Design the compound gear that drives a hobby servo's output wheel. It turns freely on a fixed, hardened 1.5 mm pin, greased, at up to 190 rpm and 65 °C. Heights are in mm from the output wheel's underside.

The output wheel has 30 teeth, module 0.55, 25°, shift −0.2, tip radius 8.69, and stands 11.0 away, from 0 to 5.8. Its hub, of 3.25 radius, goes on up to 9.5. On the opposite side, 9.45 away, a driving pinion with 10 teeth, module 0.45, 25°, shift +0.2 runs from 5.8 to 9.3, above a drum of 5.3 radius. Required ratios are 3.2 : 1 in and 3 : 1 out. A gear below ends at −0.1, and a fixed boss of 1.8 radius above begins at 9.4. At stall the output mesh carries 78 N and the input mesh 31 N, for seconds at a time. 300,000 a year.

The output wheel fills the lower 5.8 mm, so the input wheel has to sit above it. I put 32 teeth of module 0.45 at 6.4 to 9.3 mm, which leaves 0.6 mm between the overlapping faces. Its tips, at 7.56 radius, pass the output wheel's hub with 0.19 mm to spare. Below it a 10-tooth pinion of module 0.55 runs the full 6.4 mm and covers the whole output face.

That face is needed. At 78 N, with a form factor near 0.53, the pinion's root sees 78 / (5.8 × 0.55 × 0.53) = 46 MPa. Acetal yields at 65 at room temperature but near 40 at 65 °C, so a stall in a hot servo would overload an acetal root by about 15%. The face has no room to grow, so I chose unfilled PEEK, which still yields above 70 at that heat, 1.5 times the stress. The output wheel's teeth carry the same 78 N on the same face, with a form factor also near 0.53, so their roots see 46 MPa too. The driving pinion's roots see 31 / (2.9 × 0.45 × 0.53) = 45 MPa. Hot acetal would fail in both, so I'm asking their designers for PEEK as well. A tooth shift of +0.2 thickens the pinion's roots.

The gear is injection moulded, in a mould held near 180 °C and cut for PEEK's shrinkage, and runs greased on the steel pin. PEEK costs many times what acetal does, but the gear takes only 0.7 g of it. The bore is 1.55 mm and runs the whole 9.3 mm, so loads at two heights tilt the gear little. A groove 1.2 mm deep in the wheel's underside thins its 2.9 mm section.

The model, in build123d:

```python
"""Third gear. Third gear, wheel upward, with the long pinion that drives the output"""
# Moulded in unfilled PEEK: the pinion's roots see 46 MPa at stall, and acetal yields near 40 in a hot servo

from math import atan, cos, hypot, pi, radians, sin, sqrt, tan
from build123d import *

DRAFT = 0.5
LEAD_IN = 0.3
FLOOR_R = 0.25
BORE_PLAY = 0.05
FACE_GAP = 0.6
STAGES = [(0.25, 20, 10, 60, 0.4, 0.2), (0.3, 25, 11, 52, 0.25, 0.2), (0.45, 25, 10, 32, 0.2, 0.1), (0.55, 25, 10, 30, 0.2, 0.1)]
FLANK_DEPTH, PINION_THINNING = 1.8, 0.03  # in modules, as shift and backlash are; the wheel gives the rest of the backlash
ROOT_RELIEFS = [0.2, 0.06, 0.06, 0.06]  # each pinion's roots are sunk by this, in modules, so that the wheel's tips sweep clear of them, warm too
LEAST_ROLL = 0.08  # a pinion's flank begins this far along its involute, in radians, just under the first contact
GEAR1_FACE, GEAR2_FACE, GEAR3_FACE, OUTPUT_FACE = 1, 1.7, 2.9, 5.8
GEAR1_Z = 23
GEAR2_Z = GEAR1_Z + GEAR1_FACE + FACE_GAP
GEAR3_Z = OUTPUT_Z = GEAR2_Z + GEAR2_FACE + FACE_GAP
GEARS_TOP = OUTPUT_Z + OUTPUT_FACE + FACE_GAP + GEAR3_FACE
GEAR3_GROOVE = (3.7, 5.4, 1.2)
PIN_D = 1.5
PIN_CHAMFER = 0.2
GEAR_BORE = PIN_D + BORE_PLAY


def level(z):
    return Plane.XY.offset(z)


def lean(height, angle=DRAFT):
    """How far a drafted wall leans over its height."""
    return height * tan(radians(angle))


def hollow(outline, depth, draft, floor_r=FLOOR_R):
    """The tool for a drafted hollow with a rounded floor; a negative depth runs down."""
    with BuildPart() as tool:
        extrude(outline, amount=depth, taper=draft)
        fillet(tool.edges().group_by(Axis.Z)[-1 if depth > 0 else 0], floor_r)
    return tool.part


def ring(inner_r, outer_r):
    with BuildSketch() as outline:
        Circle(outer_r)
        Circle(inner_r, mode=Mode.SUBTRACT)
    return outline.sketch


def polar(radius, angle):
    return radius * cos(angle), radius * sin(angle)


def involute_gear(module, pressure_angle, teeth, shift, thinning, first_tooth, relief=0.0):
    """A spur gear's outline; each root is one full round, tangent to both flanks. One tooth points along first_tooth (degrees)."""
    alpha, pitch = radians(pressure_angle), 2 * pi / teeth
    base, tip = module * teeth / 2 * cos(alpha), module * (teeth / 2 + 1 + shift)
    at_base = (pi / 2 + 2 * shift * tan(alpha) - thinning) / teeth + tan(alpha) - alpha
    first, last = (sqrt(max((r / base) ** 2 - 1, LEAST_ROLL ** 2)) for r in (tip - FLANK_DEPTH * module, tip))
    rolls = [sqrt(first ** 2 + (last ** 2 - first ** 2) * share) for share in (0, 0.08, 0.25, 0.6, 1)]
    flank = [(base * hypot(1, roll), at_base - roll + atan(roll)) for roll in rolls]
    foot = flank[0][0] - relief * module
    flank[0] = (foot, flank[0][1] + first * relief * module / foot)
    gap = pitch / 2 - flank[0][1]
    root = foot * (cos(gap) - sin(gap) * tan((pi / 2 - gap - atan(first)) / 2))
    with BuildSketch() as outline:
        with BuildLine():
            for k in range(teeth):
                middle = radians(first_tooth) + k * pitch
                rising = [polar(r, middle - half) for r, half in flank]
                falling = [polar(r, middle + half) for r, half in reversed(flank)]
                Spline(*rising)
                Line(rising[-1], falling[0])
                Spline(*falling)
                ThreePointArc(falling[-1], polar(root, middle + pitch / 2), polar(foot, middle + pitch / 2 + gap))
        make_face()
    return outline.sketch


def pinion_of(stage):
    """A tooth points along +X, and with an even count one points along -X too."""
    module, pressure_angle, teeth, _, shift, _ = STAGES[stage]
    return involute_gear(module, pressure_angle, teeth, shift, PINION_THINNING, 0, ROOT_RELIEFS[stage])


def wheel_of(stage):
    """A gap lies on the X axis at both sides."""
    module, pressure_angle, _, teeth, shift, backlash = STAGES[stage]
    return involute_gear(module, pressure_angle, teeth, -shift, backlash - PINION_THINNING, 180 / teeth)


def seat(diameter, depth, lead_in=LEAD_IN, draft=0.0):
    """The tool for a round seat with a lead-in; its mouth is at z = 0 and it runs along +Z."""
    r = diameter / 2
    with BuildPart() as tool:
        with BuildSketch(Plane.XZ):
            Polygon((0, 0), (r + lead_in, 0), (r, lead_in), (r - lean(depth - lead_in, draft), depth), (0, depth), align=None)
        revolve(axis=Axis.Z)
    return tool.part


height = GEARS_TOP - GEAR3_Z
inner, outer, depth = GEAR3_GROOVE
with BuildPart() as gear:
    extrude(pinion_of(3), amount=height - GEAR3_FACE)
    extrude(level(height - GEAR3_FACE) * wheel_of(2), amount=GEAR3_FACE)
    add(hollow(level(height - GEAR3_FACE) * ring(inner, outer), depth, 0), mode=Mode.SUBTRACT)
    add(seat(GEAR_BORE, height, PIN_CHAMFER), mode=Mode.SUBTRACT)

result = gear.part
```
